A slipping brake on a robot's motor shaft needs rings that turn with the shaft and rub on its friction linings, one at each end of the stack. The shaft is 35 mm across, with two flats 32.5 mm apart. The linings are 42 mm outside and 35.4 mm inside. A wave spring presses on the stack with up to 355 N, touching at a few crests only, about 27 mm apart, and the ring must spread that load. The brake slips at up to 4.8 N m, half of it on each face. The rings have to slide along the shaft as the linings wear. With two in each of three joints, we need 9,000 a year.

The ring gets the lining's outside, 42 mm, so the whole friction face is backed. Its opening follows the shaft, flats included, with 0.1 mm of play all round: it slides freely but can't turn.

Each ring passes on 2.4 N m. Because of the play, the shaft bears near the ends of its flats, 6.5 mm from their middle, with 2.4 / (2 × 0.0065) = 185 N at each of two corners. Soft steel could be dented there and the ring could start to stick, so I use spring steel. It also gives the linings a hard face. The shaft is of softer C45, though, and the ring can still notch its corners, so they are to be looked at in the wear test.

At 1 mm, with a rim only 3.4 mm wide, it spreads the load only in part. To press evenly it would have to carry 355 N / 121 mm = 2.9 N/mm from crest to crest, and would bend 2.9 × 27⁴ / (384 × 206,000 × 0.283) = 0.07 mm; the 1 mm lining yields only a few thousandths under 0.9 MPa. So the pressure gathers under the crests, and as drawn the ring misses the need to spread the load. The slip torque stays the same, as it follows from the whole force and the radius, but even wear of the lining is to be checked. The ring at the spring must be 3 mm thick, which cuts the bend to 0.003 mm, about what the lining yields, and the shaft's shoulder and flats must start 2 mm lower. The piece is flat and all outline, so it is laser-cut from sheet.

CAD program (OpenSCAD, mm):

```openscad
// Arm pressure washer.

$fn = 96;

shaft = 17.5;
flats = 32.5;
hub = 21;
WASHER_T = 1;
WASHER_PLAY = 0.1;

module bore() {
    intersection() {
        circle(r = shaft + WASHER_PLAY);
        square([flats + 2 * WASHER_PLAY, 3 * shaft], center = true);
    }
}

module washer() {
    linear_extrude(height = WASHER_T)
        difference() {
            circle(r = hub);
            bore();
        }
}

washer();
```
